- Carries the camera head of a rover and hides its cables. The mast leans back 10°.
- Datum: the lower end; heights along the tube; 0° points forward, angles counter-clockwise from above.
- Foot: a split clamp, bore 35.1, holds it from 0 to 200.
- Head: about 0.8 kg, bonded on from about 753 to 785, bore 35.1.
- Cables enter forward at 160 through a 16 mm rubber sleeve.
- They leave through 8 mm sleeves at 339, −125°, to a button box, and at 440, 180°, to a radio of 0.23 kg.
- The button box is held by two 3.5 mm screws right through the tube, at 305 and 409, along −125°.
- The picture must stay steady on rough ground and on 20° slopes. Sun and dust.
- One a year.

Stiffness decides here, since the load is small. A drawn 6061 tube of 34.9 mm, a stock inch size, slides into both 35.1 mm bores. With a 1.2 mm wall it has a second moment of 18,100 mm⁴.

The head's full weight sideways, 7.8 N on 585 mm of free tube, bends it by 7.8 × 585³ / (3 × 69,000 × 18,100) = 0.4 mm, or about 0.5 mm since the head's middle sits above the tube's end. A thicker wall would add weight high up for little gain.

The tube is sawn to 785 mm, which fills foot and head sockets. All holes are drilled in a jig, because their angles must agree with the button box and the foot. The 16 mm inlet lies inside the clamped length, where the foot supports the weakened wall. The outlets are only 8 mm, and the box's screws pass through 3.9 mm holes in both walls. Anodising protects the outside.

The part in build123d (millimetres):

```python
"""Mast tube."""

import math
from dataclasses import dataclass, replace
from functools import cache
from build123d import *

INCH = 25.4
CAP = "Cap screw"
SUNK = "Countersunk screw"
TAPPING = "Tapping screw"
DOWEL = "Dowel"
CLEARANCE = {2.5: 2.9, 2.9: 3.3, 3: 3.4, 3.5: 3.9, 4: 4.5, 5: 5.5, 6: 6.6}
SUNK_HEAD = 2.24  # ISO 10642: head over thread diameter
X, Y, Z = Vector(1, 0, 0), Vector(0, 1, 0), Vector(0, 0, 1)
HERE = Location()
CUT = Mode.SUBTRACT
ON_BASE = (Align.CENTER, Align.CENTER, Align.MIN)


def facing(point, normal, x_dir=None):
    """A place whose z axis is the normal."""
    return Plane(origin=point, z_dir=normal, x_dir=x_dir).location


def outline(*corners, chamfered=False):
    """A face through corners (x, y) or (x, y, size); the size rounds or chamfers that corner."""
    if sum(a[0] * b[1] - a[1] * b[0] for a, b in zip(corners, corners[1:] + corners[:1])) < 0:
        corners = corners[::-1]
    points, turns, edges = [Vector(c[0], c[1]) for c in corners], [], []
    for k, (point, corner) in enumerate(zip(points, corners)):
        size = corner[2] if len(corner) > 2 else 0
        back, ahead = (points[k - 1] - point).normalized(), (points[(k + 1) % len(points)] - point).normalized()
        reach = size if chamfered or not size else size / math.tan(math.radians(back.get_angle(ahead)) / 2)
        turns.append((point + back * reach, point + ahead * reach, -back))
    for (start, end, heading), (following, _, _) in zip(turns, turns[1:] + turns[:1]):
        if (end - start).length > 1e-6:
            edges.append(Edge.make_line(start, end) if chamfered else Edge.make_tangent_arc(start, heading, end))
        if (following - end).length > 1e-6:
            edges.append(Edge.make_line(end, following))
    return Face(Wire(edges))


def spun(*corners, at=HERE, mode=Mode.ADD):
    """Revolves a profile of (radius, z) or (radius, z, chamfer) about z."""
    revolve(at * Plane.XZ.location * outline(*corners, chamfered=True), Axis(at), mode=mode)


def barrel(d, z0, z1, *places, mode=Mode.ADD):
    """A cylinder along the z axis of each place."""
    with Locations(*(places or [HERE])), Locations((0, 0, z0)):
        Cylinder(d / 2, z1 - z0, align=ON_BASE, mode=mode)


@dataclass(frozen=True)
class Bolts:
    """Like screws or dowels: each place is the middle of a head's bearing face, with z pointing out of the work."""

    kind: str
    d: float
    length: float
    grip: float
    places: tuple
    tensile: bool = False

    @property
    def name(self):
        """The rover shakes, so every machine screw is coated with medium thread lock."""
        if self.kind in (TAPPING, DOWEL):
            return f"{self.kind} {self.d:g}x{self.length:g}"
        grade = (" 12.9" if self.kind == CAP else " 10.9") if self.tensile else ""
        return f"{self.kind} M{self.d:g}x{self.length:g}{grade}, thread lock"

    @property
    def high_tensile(self):
        """Plated alloy steel in place of stainless, for flanges that carry torque by friction."""
        return replace(self, tensile=True)

    def beyond(self, gap=0.0):
        """The places on the far side of the grip, with z pointing on along the screws."""
        return [place * Pos(0, 0, -self.grip - gap) * Rot(180, 0, 0) for place in self.places]

    def at(self, seat):
        return replace(self, places=tuple(seat * place for place in self.places))

    def seen_from(self, seat):
        return self.at(seat.inverse()).places


def bolts(kind, d, length, grip, out, points, both=False):
    """both: the same again on the other side, mirrored along out."""
    places = [facing(point, out) for point in points]
    if both:
        places += [facing(Vector(point) - out * 2 * out.dot(Vector(point)), -out) for point in points]
    return Bolts(kind, d, length, grip, tuple(places))


def clearance_holes(*patterns, seat=HERE, sunk=True):
    for b in patterns:
        barrel(CLEARANCE[b.d], -b.grip, 0.5, *b.seen_from(seat), mode=CUT)
        if b.kind == SUNK and sunk:
            head = SUNK_HEAD * b.d / 2 + 0.05
            with Locations(*b.seen_from(seat)):
                Cone(0, head, head, align=(Align.CENTER, Align.CENTER, Align.MAX), mode=CUT)


MAST_LENGTH = 785
MAST_D = 11 / 8 * INCH
MAST_WALL = 1.2
BUTTON_FRAME = Rot(0, 0, -125) * Pos(0, 0, 357) * facing((49, 0, 0), X, Y)  # on the mast: z out of the face, y up
RADIO_Z = 480
MAST_INLET = facing((0, 0, 160), X, Y)  # where the cables go into the tube
MAST_OUTLETS, MAST_HOLES = [BUTTON_FRAME * Pos(0, -18, -49), facing((0, 0, RADIO_Z - 40), -X, Y)], (8, 16)
BUTTON_BOX_BOLTS = bolts(TAPPING, 3.5, 45, MAST_D, -Z, [(0, y, -49 - MAST_D / 2) for y in (-52, 52)]).at(BUTTON_FRAME)


@cache
def make_mast_tube():
    with BuildPart() as part:
        spun((MAST_D / 2 - MAST_WALL, 0), (MAST_D / 2, 0), (MAST_D / 2, MAST_LENGTH), (MAST_D / 2 - MAST_WALL, MAST_LENGTH))
        clearance_holes(BUTTON_BOX_BOLTS)
        barrel(MAST_HOLES[0], 0, 20, *MAST_OUTLETS, mode=CUT)
        barrel(MAST_HOLES[1], 0, 20, MAST_INLET, mode=CUT)
    return part.part


result = make_mast_tube()
```
